- Job: solid insulation between the 120 V and the 7200 V winding of a small transformer, which is then cast in epoxy under vacuum.
- Both windings are rounded rectangles on one axis. Measure from that axis and from the middle of their length.
- Inner winding: outside 78 × 52 mm, corner radius 9 mm, 100 mm long.
- Outer winding: inside 98 × 72 mm, corner radius 19 mm, 70 mm long. Its innermost layer is its earthed end.
- Resin must be able to run down both sides of the barrier; allow at least 2 mm.
- The core is 60 mm wide. It passes through the windings, returns outside one of their wide sides only, and closes over them from both ends. Its inner faces then stand 120 mm apart, and nothing else is there to hold the barrier during the pour.
- Service: −40 to 55 °C, sealed in resin.
- Quantity: 200 a year.

A resin gap alone could crack from one winding to the other. A tube of insulating paper in the middle of it gives a second layer that such a crack would have to cross. Paper is wound to shape on a mandrel, which suits 200 a year and needs no mould.

The gap between the windings is 10 mm all round. I give the paper 5 mm and leave 2.5 mm on each side for the resin. That makes the bore 83 × 57 mm and the outside 93 × 67 mm. The corner radii, 11.5 mm inside and 16.5 mm outside, share their centres with those of the windings, so the resin is as thick at the corners as on the flats.

The tube is 119 mm long, 1 mm less than the distance between the core's faces. The core meets it on one wide side only, over 60 mm at each end, and can't be trusted to grip it: of tubes made to the full 120 mm, one that is a little short lies loose and can close the resin's gap, and one that is a little long holds the core's joints open. So six strips of cured epoxy, 10 mm wide, 2.3 mm thick and 100 mm long, are glued in the tube's bore. They slide over the inner winding with 0.2 mm to spare on each side, and keep the tube in place: one in the middle of each narrow side, and two on each wide side, 20 mm to either side of its middle. Set apart like this they also stop the tube from twisting, and the resin keeps over 2 mm on both sides of it. The tube then still runs at least 24 mm past each end of the high-voltage winding, so there is no short way round its edge.

The model, in build123d, has the tube and its six strips as one solid:

```python
"""Winding barrier."""

import math
from functools import cache
from build123d import *

T = 2.66  # 12 gauge sheet, and its inside bend radius
VT_COIL_Z = 110
CORE_BUILD = 32
CORE_EYE = (120, VT_COIL_Z - 1.5 * CORE_BUILD)
STRIP_W, STRIP_T, STRIP_L, STRIP_X = 10, 2.3, 100, 20  # spacers of cured epoxy; the last is their place on the wide sides
X = Vector(1, 0, 0)
Y = Vector(0, 1, 0)


def outline(points, plane=Plane.XY):
    """A closed sketch; a third number rounds that corner."""
    if sum(a[0] * b[1] - b[0] * a[1] for a, b in zip(points, points[1:] + points[:1])) < 0:
        points = points[::-1]
    corners = []
    for before, (x, y, *radius), after in zip(points[-1:] + points, points, points[1:] + points[:1]):
        p = Vector(x, y)
        a, b = ((Vector(*q[:2]) - p).normalized() for q in (before, after))
        if radius:
            r, half = radius[0], math.radians(a.get_angle(b)) / 2
            corners.append([p + a * (r / math.tan(half)), p + (a + b).normalized() * (r / math.sin(half) - r), p + b * (r / math.tan(half))])
        else:
            corners.append([p])
    edges = []
    for this, following in zip(corners, corners[1:] + corners[:1]):
        if len(this) == 3:
            edges.append(Edge.make_three_point_arc(*this))
        if (this[-1] - following[0]).length > 1e-6:
            edges.append(Edge.make_line(this[-1], following[0]))
    return plane * Face(Wire(edges))


def pierce(plane, places, wide, high=None, r=0, depth=2 * T):
    """Round holes, or windows with corners of radius r, to depth on both sides of the plane."""
    with BuildSketch(plane) as sketch:
        with Locations(*places):
            if high is None:
                Circle(wide / 2)
            elif 2 * r >= min(wide, high):
                SlotOverall(max(wide, high), min(wide, high), rotation=90 * (high > wide))
            elif r:
                RectangleRounded(wide, high, r)
            else:
                Rectangle(wide, high)
    extrude(sketch.sketch, depth, both=True, mode=Mode.SUBTRACT)


def rounded(wide, high, r, at=(0, 0)):
    return [(at[0] + a * wide / 2, at[1] + b * high / 2, r) for a, b in ((-1, -1), (1, -1), (1, 1), (-1, 1))]


VT_COIL = Plane((0, 0, VT_COIL_Z), X, -Y)


def ring_core(plane, wide, high, r, build, long):
    """An even band round an eye of wide x high."""
    with BuildPart() as band:
        extrude(outline(rounded(wide + 2 * build, high + 2 * build, r + build), plane), long / 2, both=True)
        pierce(plane, [(0, 0)], wide, high, r, long)
    return band.part


@cache
def make_winding_barrier():
    """Its axis lies along y, 110 above the origin, with the middle of its length at y = 0. It ends 0.5 short of the core's
    faces, and resin fills 2.5 on either side of it. Six strips glued in its bore keep it off the inner winding."""
    wide, high = 83, 57
    with BuildPart() as barrier:
        add(ring_core(VT_COIL, wide, high, 11.5, 5, CORE_EYE[0] - 1))
        for s in (-1, 1):
            with Locations((s * (wide - STRIP_T) / 2, 0, VT_COIL_Z)):
                Box(STRIP_T, STRIP_L, STRIP_W)
            with Locations(*((x, 0, VT_COIL_Z + s * (high - STRIP_T) / 2) for x in (-STRIP_X, STRIP_X))):
                Box(STRIP_W, STRIP_L, STRIP_T)
    return barrier.part


result = make_winding_barrier()
```
